The middle layer of a waterproof steering servo surrounds the motor and electronics and must carry away about 3 W. Measure x from the middle of the body and z up from the lower joint, in mm.
- The layers above and below are 41 x 20 and meet it at z 15.8 and z 0. The tray outside is 41.5 x 20.5.
- The motor, 17.4 across, passes right through at x -10.
- A 1 mm board, 18.5 x 17, covers x 0.5 to 19, less its two corners at x 19, which are cut away by 2.4 x 2.4 for the screws. It is pressed up from below until its top is at z 3.7.
- A sensor and its posts hang in from above, x 5.5 to 14.5, y ±7.8, down to z 9.
- Two tongues of the upper layer, 16.7 over their outsides and 1.2 deep at x 8.5, set its angle.
- Two rows of ribs on the lower layer, 17.1 over their outsides, enter 1.3 deep at x 3.2 to 14.8 and locate that layer sideways.
- Four M2 screws run through at (±18, ±7.5).
- Each joint has a 0.6 seal cord; the neighbour's rim, 0.4 thick, reaches 0.3 past the joint.
- Hosed and muddy; 5,000 a year.

Heat decides the material: aluminium takes 3 W from the motor to the outside where plastic would hold it in. The walls run straight from joint to joint, so 6063 is extruded and sawn, and only the ends and the motor's bore are machined.

The motor's bore is 17.45 mm, leaving 0.025 mm a side for the heat to cross. A 1.1 mm wall parts it from the electronics bay. The four screw channels open into the two rooms, which spares the die four thin pins.

The bay is 16.2 mm wide. From below it is milled out to 17.2 mm, 3.7 mm deep, and the 0.5 mm ledges left on each side stop the board at its height. A milled slot, 16.8 mm across and 1.5 mm deep, takes the tongues.

Each end is cut back 1.1 mm all round over 0.45 mm of height, a spigot on which the cord is stretched. Black anodising protects it in the wet.

CAD program (build123d, mm):

```python
"""Centre case. The lower joint is at z = 4.5; the upper one, where the gear deck sits, is at z = 20.3."""

from build123d import *

LENGTH, WIDTH, CORNER_R = 41, 20, 1.8
CASE_Z = 4.5
DECK_Z = 20.3
FIT = 0.05  # the motor room's mouth ends this far short of the outer edges of the screw channels
OUTPUT_X = 10
CASE_SCREW_PITCH = (36, 15)
CASE_SCREW = (2, 30)
SCREW_PLAY = 0.2
POST_BLEND = 1
GLAND_W = 0.7
GLAND_H = 0.45
RIM_T = 0.4
SPIGOT_R = 1.4
SPIGOT_INSET = RIM_T + GLAND_W
SHIFT = 0.35
MID_PINION, MID_WHEEL = (0.4, 12, SHIFT), (0.4, 33, -SHIFT)
LAST_PINION, LAST_WHEEL = (0.5, 12, SHIFT), (0.5, 32, -SHIFT)
CENTRE_X = OUTPUT_X - LAST_WHEEL[0] * (LAST_PINION[1] + LAST_WHEEL[1]) / 2
MOTOR_X = CENTRE_X - MID_WHEEL[0] * (MID_PINION[1] + MID_WHEEL[1]) / 2
EDGE_BREAK = 0.1
SENSOR_EAR = (-1.5, 6.2)  # off its middle, so that it fits one way round only
CRADLE_D, CRADLE_T, CRADLE_MOUTH_X, BAY_W, BAY_END_X, POCKET_R = 17.45, 1.1, -16, 16.2, 18.7, 1.6
REGISTER = (7, 16.8, 1.5)
POCKET_X, POCKET_W = (0.4, 19.1), 17.2
BOARD_Z = 7.2
BOARD_T = 1
DOWN = (Align.CENTER, Align.CENTER, Align.MAX)
CASE_SCREWS = [(i * CASE_SCREW_PITCH[0] / 2, j * CASE_SCREW_PITCH[1] / 2) for i in (-1, 1) for j in (-1, 1)]
SENSOR_SCREWS = [(OUTPUT_X + SENSOR_EAR[0], j * SENSOR_EAR[1]) for j in (-1, 1)]


def level(z):
    return Plane.XY.offset(z)


def case_outline(inset=0.0):
    with BuildSketch() as outline:
        RectangleRounded(LENGTH - 2 * inset, WIDTH - 2 * inset, CORNER_R - inset)
    return outline.sketch


def spigot_outline(outset=0.0):
    """The spigot on which a case seal is stretched."""
    inset = SPIGOT_INSET - outset
    with BuildSketch() as outline:
        RectangleRounded(LENGTH - 2 * inset, WIDTH - 2 * inset, SPIGOT_R + outset)
    return outline.sketch


def case_section(cradle_d=CRADLE_D):
    """The extruded section: motor cradle, electronics bay, and open channels for the case screws."""
    screw_x, screw_y = CASE_SCREWS[-1]
    channel_d = CASE_SCREW[0] + SCREW_PLAY
    with BuildSketch() as bay:
        with Locations((MOTOR_X, 0)):
            Rectangle(BAY_END_X - MOTOR_X, BAY_W, align=(Align.MIN, Align.CENTER))
            Circle(CRADLE_D / 2 + CRADLE_T, mode=Mode.SUBTRACT)
        fillet(bay.vertices().filter_by(lambda v: v.X < 0), POST_BLEND)
    with BuildSketch() as section:
        add(case_outline())
        add(bay.sketch, mode=Mode.SUBTRACT)
        with Locations((MOTOR_X, 0)):
            Circle(cradle_d / 2, mode=Mode.SUBTRACT)
        with Locations((CRADLE_MOUTH_X, 0)):
            Rectangle(CRADLE_MOUTH_X + screw_x + channel_d / 2 - FIT, 2 * screw_y, align=(Align.MAX, Align.CENTER), mode=Mode.SUBTRACT)
        with Locations(CASE_SCREWS):
            Circle(channel_d / 2, mode=Mode.SUBTRACT)
    return section.sketch


def pocket_outline(inset=0.0):
    with BuildSketch() as pocket:
        with Locations((sum(POCKET_X) / 2, 0)):
            RectangleRounded(POCKET_X[1] - POCKET_X[0] - 2 * inset, POCKET_W - 2 * inset, POCKET_R - inset)
    return pocket.sketch


with BuildPart() as case:
    extrude(level(CASE_Z) * case_section(), amount=DECK_Z - CASE_Z)
    # a seal spigot at each end
    for z in (CASE_Z, DECK_Z - GLAND_H):
        with BuildSketch(level(z)):
            Rectangle(LENGTH + 1, WIDTH + 1)
            add(spigot_outline(), mode=Mode.SUBTRACT)
        extrude(amount=GLAND_H, mode=Mode.SUBTRACT)
    # broken edge of the cradle, register for the deck's tongues, and the pocket whose ledges seat the board
    with Locations((MOTOR_X, 0, DECK_Z)):
        Cone(CRADLE_D / 2, CRADLE_D / 2 + EDGE_BREAK, EDGE_BREAK, align=DOWN, mode=Mode.SUBTRACT)
    with BuildSketch(level(DECK_Z)):
        with Locations((SENSOR_SCREWS[0][0], 0)):
            RectangleRounded(*REGISTER[:2], POCKET_R)
    extrude(amount=-REGISTER[2], mode=Mode.SUBTRACT)
    extrude(level(CASE_Z) * pocket_outline(), amount=BOARD_Z + BOARD_T - CASE_Z, mode=Mode.SUBTRACT)

result = case.part
```
